- Turns a servo's position sensor with the output shaft; any play here is an error in the servo's angle.
- All heights from the coupler's lower end, z=0; both shafts on one axis, flats on the same side.
- Sensor shaft from below: Ø2, flat 0.5 from the axis, tip at z=1.4, shoulder at z=−0.3.
- Output shaft from above: Ø2.5, flat 0.85 from the axis, end at z=1.7, flat 2 long.
- A ball bearing begins at z=3.8, and a fixed tube of at least Ø5.2 surrounds the coupler.
- It is pushed on from below, and nothing may press on the sensor's shoulder.
- The sensor follows from below with 0.15 of room to each side; the coupler must keep it on the output shaft's axis until its glue sets.
- ±90° travel, sensor friction only; −10 to 50 °C.
- 50,000 wanted each year.

Play is the enemy, load is not. Acetal is springy and slippery enough to grip both shafts lightly and still push on by hand, and it moulds in one shot on a stepped D-shaped pin.

Each bore is 0.02 over its shaft, but its flat stands 0.04 too close to the axis. The shaft first takes up the 0.01 of room opposite the flat; the plastic gives by the other 0.03 and nips it, so the sensor follows without lost motion. Both shafts shift the same way, and so stay in line while the sensor's glue sets.

The step between the bores lies at 1.7, level with the output shaft's end, and the sensor's tip stops 0.3 short of it. At 3.5 long the coupler also keeps 0.3 from the bearing above and from the sensor's shoulder below, so a small shift along the axis doesn't press on the sensor's shoulder.

Outside it is 4.6 across at the foot and slightly wider at the top for draft. That leaves about 1 mm of wall and room to turn in the tube. A chamfer at the top finds the output shaft.

CAD program (FreeCAD, mm):

```python
"""Coupler."""

import math
import FreeCAD as App
import Part
from FreeCAD import Vector

DRAFT = 0.5
SLIP = 0.02
FLARE = 0.15

LOWER_BEARING_BORE = 2.5
SHAFT_FOOT_Z = 13.4
SHAFT_FLAT = 0.85
POT_SHAFT_D = 2
POT_SHAFT_FLAT = 0.5
COUPLER_D, COUPLER_Z, COUPLER_L = 4.6, 11.7, 3.5
COUPLER_NIP = 0.04


def lean(height):
    """How far a drafted wall leans in over that height."""
    return height * math.tan(math.radians(DRAFT))


def mouth_of(shape):
    """The edges of the bore in the highest face."""
    return [
        e for e in shape.Edges
        if e.BoundBox.ZMin > COUPLER_L - 0.01 and e.BoundBox.YMax < COUPLER_D / 2 - 0.1
    ]


def flatted(d, flat, z, height):
    """A D-shaped bar with its flat toward +x."""
    bar = Part.makeCylinder(d / 2, height, Vector(0, 0, z))
    return bar.cut(Part.makeBox(d, d, height, Vector(flat, -d / 2, z)))


step = SHAFT_FOOT_Z - COUPLER_Z
coupler = Part.makeCone(COUPLER_D / 2, COUPLER_D / 2 + lean(COUPLER_L), COUPLER_L)
coupler = coupler.cut(flatted(POT_SHAFT_D + SLIP, POT_SHAFT_FLAT - COUPLER_NIP, 0, step))
coupler = coupler.cut(flatted(LOWER_BEARING_BORE + SLIP, SHAFT_FLAT - COUPLER_NIP, step, COUPLER_L - step))
coupler = coupler.removeSplitter()
coupler = coupler.makeChamfer(FLARE, mouth_of(coupler))

result = coupler
Part.show(result)
```
